Below the drone hangs an electronics box, open at the bottom. We need the lid that shuts it and carries everything mounted underneath, including the bracket of a swinging sensor boom. Origin at the box's centre, x right, y to the rear.

The box is 155 x 150 mm outside, with M3 inserts at x = ±71, y = -46, 10 and 68.5. The boom bracket has M3 inserts at x = ±20, y = 16 and 64; when the boom hits its stops it twists the lid with 12 N m about the x direction. An altimeter housing has inserts at (-14, -63.5) and (34, -30.5), and its leads come up through a grommet for a 25 mm hole at (10, -47). A camera arm has inserts at (57, -57) and (57, -67), with a 17 mm grommet hole at (56, -18). Weight matters. 60 a year, outdoors.

The boom's 12 N m sets the material. Across the bracket's two screw rows, 48 mm apart, it becomes 12 / 0.048 = 250 N, or 125 N a screw, pulling on a thin sheet. A printed nylon lid would have to be much thicker to be as stiff. I use 7075-T6, which is strong enough to stay at 1.5 mm and weighs about 98 g before holes.

The lid stays flat, 155 x 150 mm with 2 mm corners, flush with the box. Six screws hold it, and the rear four stand nearly in line with the bracket's screw rows, where the load comes in. All other fixings are 3.4 mm clear holes, since the inserts are in the neighbours, so nothing needs tapping.

That leaves one laser-cut outline with holes, tumbled and anodised against the weather. The two cable holes are cut to 25 and 17 mm for the grommets, which keep the leads off the sheet's edge.

The model, in CadQuery:

```python
"""Box lid."""

import cadquery as cq

SIDES = (1, -1)
M3_HOLE = 3.4
PLATE_T = 1.5
WAY_HOLE = 25
LEAD_HOLE_D = 17
BOX_W = 155
BOX_L = 150
BOX_R = 2
LID_SCREWS = [(s * 71, y) for s in SIDES for y in (-46, 10, 68.5)]  # the front pair lies behind the thermal camera
NOSE_X = 10
NOSE_Y = -47
NOSE_SCREWS = ((-24, -16.5), (24, 16.5))
CAN_X = 57
CAN_Y = -62
CAN_ARM_SCREW = 5
ROOT_Y = 22
BRACKET_SCREWS = ((-20, -6), (20, -6), (-20, 42), (20, 42))
NOSE_HOLES = [(NOSE_X + x, NOSE_Y + y) for x, y in NOSE_SCREWS]
CAN_HOLES = [(CAN_X, CAN_Y + s * CAN_ARM_SCREW) for s in SIDES]
BRACKET_HOLES = [(x, ROOT_Y + y) for x, y in BRACKET_SCREWS]
CAN_LEAD = (56, -18)

lid = (
    cq.Workplane("XY")
    .box(BOX_W, BOX_L, PLATE_T, centered=(True, True, False))
    .edges("|Z")
    .fillet(BOX_R)
)
for places, d in (
    (LID_SCREWS + NOSE_HOLES + CAN_HOLES + BRACKET_HOLES, M3_HOLE),
    ([(NOSE_X, NOSE_Y)], WAY_HOLE),
    ([CAN_LEAD], LEAD_HOLE_D),
):
    lid = lid.faces(">Z").workplane(origin=(0, 0, PLATE_T)).pushPoints(places).hole(d)

result = lid
```
